This shaft joins a robot's forearm to the pulley that turns it, with up to 36 N m, and lets a 12 mm bundle of wires and air tubes pass through its middle. Measured from the forearm-side face of its bearing pair (25 mm bore, inner ring 32 mm over its land), the bearings reach back 34 mm and the pulley, 25 mm bore, a further 20 mm, followed by an M25 × 1.5 nut 4 mm high. The other way the forearm's beam, 22 mm bore, lies from 85 to 115 mm, held by an M20 × 1 nut 3.5 mm high; a belt passes on both sides of the shaft from 71.5 to 81.5 mm, its teeth 14.3 mm from the axis, a second one does likewise from 118.5 to 128.5 mm, and the forearm weighs about 80 N with its load. Sixty a year, indoors.

The wires set the bore: 13 mm right through, drilled from both ends. The outside then steps down from a 32 mm collar, which matches the inner ring and takes the clamping of bearings and pulley.

Between collar and beam the shaft is 27 mm, except for a 22 mm neck from 66 to 82.5 mm. There the belt passes. At 27 mm its teeth would have about 0.8 mm of air; the neck gives them 3.3 mm.

Keys 5 mm wide and 16 mm long carry the torque at pulley and beam. The one at the beam is the weak place, where its seat leaves 1.5 mm over the bore. Even a tube of 16 mm outside and 13 mm bore, as thin as that all round, would see only 36,000 / 454 = 79 MPa from the torque. C45 carries this without hardening.

Each end is threaded for its nut and stands 1.5 mm beyond it. All diameters are turned, then the keyways are milled.

The part in CadQuery (millimetres):

```python
"""Elbow shaft. Its axis is z, which rises toward the beam; the bearings' forearm-side face, from which the brief measures, lies at z = -21."""

import cadquery as cq

LEAD_IN = 0.4
SLIP = 0.04
BEARING = {688: (8, 16, 5), 6800: (10, 19, 5), 3000: (10, 26, 12), 6001: (12, 28, 8), 6201: (12, 32, 10), 6805: (25, 37, 7), 6005: (25, 47, 12), 6006: (30, 55, 13), 6008: (40, 68, 15)}  # bore, outside, width
KEY_DEPTH = {3: (1.8, 1.4), 4: (2.5, 1.8), 5: (3, 2.3)}  # DIN 6885: in the shaft, in the hub
RING_NUT = {12: (1, 20, 4, 17), 20: (1, 26, 3.5, 25), 25: (1.5, 33, 4, 28.5), 30: (1.5, 38, 5, 36)}  # pitch, outside, height, bearing face
FRAME_Y, FRAME_T = -21, 34  # the bearing pair's forearm-side face, and how far the pair reaches back from it
ELBOW_BORE, ELBOW_COLLAR_D, ELBOW_COLLAR_Y, ELBOW_SHANK, ELBOW_SEAT = 13, 32, 20, 27, 22
ELBOW_NECK, ELBOW_THREAD, ELBOW_RUN_OUT = (45, 61.5), 20, 3.5  # the first belt runs past the neck, and the second just beyond the beam's nut
ELBOW_KEY = (5, 16)
ELBOW_HUB_L = 20
BEAM_Y = 94
BEAM_T = 30
BEAM_MID = BEAM_Y - BEAM_T / 2
FRAME_OUT, BEAM_IN = FRAME_Y - FRAME_T, BEAM_Y - BEAM_T
ELBOW_ENDS = (FRAME_OUT - ELBOW_HUB_L - RING_NUT[25][2] - 1.5, BEAM_Y + RING_NUT[ELBOW_THREAD][2] + 1.5)
ELBOW_KEY_AT = [(BEARING[6005][0], FRAME_OUT - ELBOW_HUB_L / 2 + 1), (ELBOW_SEAT, BEAM_MID)]


def turned(d, start, end, lead_in=None):
    """One turned length of the shaft, with a lead-in on the selected edges."""
    length = cq.Workplane("XY", origin=(0, 0, start)).circle(d / 2).extrude(end - start)
    return length.edges(lead_in).chamfer(LEAD_IN) if lead_in else length


def key_seat(d, key, z):
    """The cutter for a keyway on a shaft's +x side, round z."""
    floor = d / 2 - KEY_DEPTH[key[0]][0]
    return cq.Workplane("YZ", origin=(floor, 0, z)).slot2D(key[1], key[0], 90).extrude(journal)


journal, (low, high) = BEARING[6005][0], ELBOW_ENDS
shaft = (
    turned(journal, low, FRAME_Y, "<Z")
    .union(turned(ELBOW_COLLAR_D, FRAME_Y, ELBOW_COLLAR_Y, "%CIRCLE"))
    .union(turned(ELBOW_SHANK, ELBOW_COLLAR_Y, ELBOW_NECK[0], ">Z"))
    .union(turned(ELBOW_SEAT, *ELBOW_NECK))
    .union(turned(ELBOW_SHANK, ELBOW_NECK[1], BEAM_IN, "%CIRCLE"))
    .union(turned(ELBOW_SEAT - SLIP / 2, BEAM_IN, BEAM_Y - ELBOW_RUN_OUT, ">Z"))
    .union(turned(ELBOW_THREAD, BEAM_Y - ELBOW_RUN_OUT, high, ">Z"))
)

# the bore, with a lead-in at both ends
shaft = shaft.cut(turned(ELBOW_BORE, low, high))
shaft = shaft.faces("<Z or >Z").edges(cq.selectors.RadiusNthSelector(0)).chamfer(LEAD_IN)

for d, z in ELBOW_KEY_AT:
    shaft = shaft.cut(key_seat(d, ELBOW_KEY, z))

result = shaft
```
